Two battery packs, 0.8 kg together, are strapped against the underside of a quadcopter's bottom plate, and this part lies between packs and plate so that they neither slip nor rest on hardware. The plate is a cross with limbs 27 mm wide that reach 77 mm from its centre along x and y. On each limb's centre line there is a screw head at radius 21.6 (5.7 across, 1.65 high) and a nut flange at radius 43 (6.5 across, 1.5 high); two more flanges sit at radius 67.5, 4.5 to either side. On the tail side two heads, 3.8 across and 2 high, lie 27.5 mm behind the centre and 13 to either side. The straps pass through a central slot, 22 × 4.5 mm, along the nose line, midway between two limbs. It works outdoors in dust; 200 are needed a year.

Grip and standing clear of the hardware decide this part. The tallest head is 2 mm, so 3 mm sheet keeps the packs 1 mm off it before the rubber gives. EPDM grips and stands outdoor use, and self-adhesive sheet needs no fasteners.

The outline is a 37 mm square, turned to the nose line, with four limbs 14 mm wide that reach radius 62. The limbs stop 2.2 mm short of the outer nut flanges, and the outline passes inside the two rear heads. Where hardware does lie under the pad, eight 7.2 mm holes clear it, with 0.35 mm round the nut flanges. The central slot matches the plate's, so the straps pass straight through.

Laser cutting suits 200 a year: it needs no cutting die, and outline, slot and holes come out of one pass. The corners are rounded 2 mm.

The model, in build123d:

```python
"""Battery pad."""

import math
from build123d import *

NOSE = 225                      # heading of the nose, in degrees from x towards y
ROOT_SCREWS = [(43, 0), (67.5, 4.5), (67.5, -4.5)]
STRAP_SLOT_L, STRAP_SLOT_W = 22, 4.5        # for two 20 mm straps, one a pack: up between the packs, out over the plate and down round its side edge
PAD_T, PAD_R, PAD_LIMB_W, PAD_SQUARE, PAD_CORNER, PAD_HOLE = 3, 62, 14, 37, 2, 7.2           # the packs' grip pad, thicker than the nuts and heads beside it
ESC_SQUARE = 30.5


def square(side):
    return [(sx * side / 2, sy * side / 2) for sx, sy in ((1, 1), (-1, 1), (-1, -1), (1, -1))]


def turned(points, angle):
    c, s = math.cos(math.radians(angle)), math.sin(math.radians(angle))
    return [(x * c - y * s, x * s + y * c) for x, y in points]


def fourfold(points):
    return [p for a in (0, 90, 180, 270) for p in turned(points, a)]


STUDS = turned(square(ESC_SQUARE), NOSE)

with BuildPart() as pad:
    with BuildSketch() as sheet:
        Rectangle(PAD_SQUARE, PAD_SQUARE, rotation=NOSE)
        Rectangle(2 * PAD_R, PAD_LIMB_W)
        Rectangle(PAD_LIMB_W, 2 * PAD_R)
        fillet(sheet.vertices(), PAD_CORNER)
        SlotOverall(STRAP_SLOT_L, STRAP_SLOT_W, rotation=NOSE, mode=Mode.SUBTRACT)
        with Locations(STUDS + fourfold(ROOT_SCREWS[:1])):
            Circle(PAD_HOLE / 2, mode=Mode.SUBTRACT)
    extrude(amount=PAD_T)

result = pad.part
```
